- A mower's front caster swivels on this piece, which joins its fork to two ball bearings in the chassis.
- Measured upward from the underside of the fork's crown, in mm:
  - crown of PA6-GF30 from 0 to 17, with a 7.9 bore that the piece must grip;
  - bearings of 8 bore from 17 to 24 and from 38 to 45, with a loose spacer between them;
  - an E-clip for a 7 mm groove, 0.9 thick, lying on the upper bearing at 45;
  - a rubber cap, closed at 50.4.
- Below the crown, the caster's wheel comes within 5 mm.
- Worst load: 353 N upward at the wheel, 22 mm behind the swivel axis. When the mower is lifted, the caster hangs from this piece.
- Wet grass and mud.
- 60,000 a year.

The wheel's offset bends the stem between fork and lower bearing: 353 N × 22 mm = 7.8 N m. On a 7.94 mm shank that is 158 MPa, which cold-drawn stainless wire bears.

The diameter is that of 5/16 in wire. It slides into the 8 mm bearings with 0.06 mm of play and presses a knurl into the fork's 7.9 mm bore, so one straight shank serves both and nothing is turned. A plain shank would be only 0.04 mm over the bore, a grip that the nylon loses as it creeps. So a straight knurl of 40 teeth, 8.1 mm across, is rolled on from 2 to 14 mm above the crown's underside, and its teeth bite 0.1 mm deep into the bore. It ends 3 mm below the lower bearing, which it can't enter. Stainless 304 needs no plating in wet grass.

The piece is headed from wire. Its head, 13 mm across and 2 mm thick, lies under the crown and carries the hanging fork; it stays clear of the wheel. The clip's groove is rolled at 45 mm, 0.95 mm wide and 7 mm across. Beyond it 2.5 mm of shank back the clip up, with a chamfered end that leads into the bearings. The 48.5 mm of shank above the head clear the cap by 1.9 mm; with the head, the piece is 50.5 mm long.

The part in CadQuery (millimetres):

```python
"""Caster stem."""

import cadquery as cq

CASTER_SEATS = (94, 115)
CROWN_UNDER = 77
STEM_D = 7.94
KNURL_D, KNURL_TEETH, KNURL_SPAN = 8.1, 40, (2, 14)  # from under the head; it ends below the lower bearing, which it can't enter


def headed_pin(d, head, length, grooves):
    """A pin along z from under its head; grooves are (from, width, diameter)."""
    notches = [p for z, w, g in grooves for p in ((d / 2, z), (g / 2, z), (g / 2, z + w), (d / 2, z + w))]
    return (
        cq.Workplane("XZ")
        .polyline([(0, -2), (head / 2 - 0.4, -2), (head / 2, -1.6), (head / 2, 0), (d / 2, 0), *notches, (d / 2, length - 0.6), (d / 2 - 0.5, length), (0, length)])
        .close()
        .revolve(360, (0, 0), (0, 1))
    )


STEM_PIN = (STEM_D, 13, CASTER_SEATS[1] + 10.5 - CROWN_UNDER, [(CASTER_SEATS[1] + 7 - CROWN_UNDER, 0.95, 7)])


def make_caster_stem():
    r, (low, high) = KNURL_D / 2, KNURL_SPAN
    tooth = (
        cq.Workplane("XY", origin=(0, 0, low))
        .polyline([(r - 0.25, -0.25), (r, 0), (r - 0.25, 0.25)])
        .close()
        .extrude(high - low)
        .val()
    )
    # a straight knurl, which bites into the fork's bore
    knurl = cq.Workplane("XY").polarArray(0, 0, 360, KNURL_TEETH).eachpoint(lambda loc: tooth.moved(loc))
    return headed_pin(*STEM_PIN).union(knurl)


result = make_caster_stem()
```
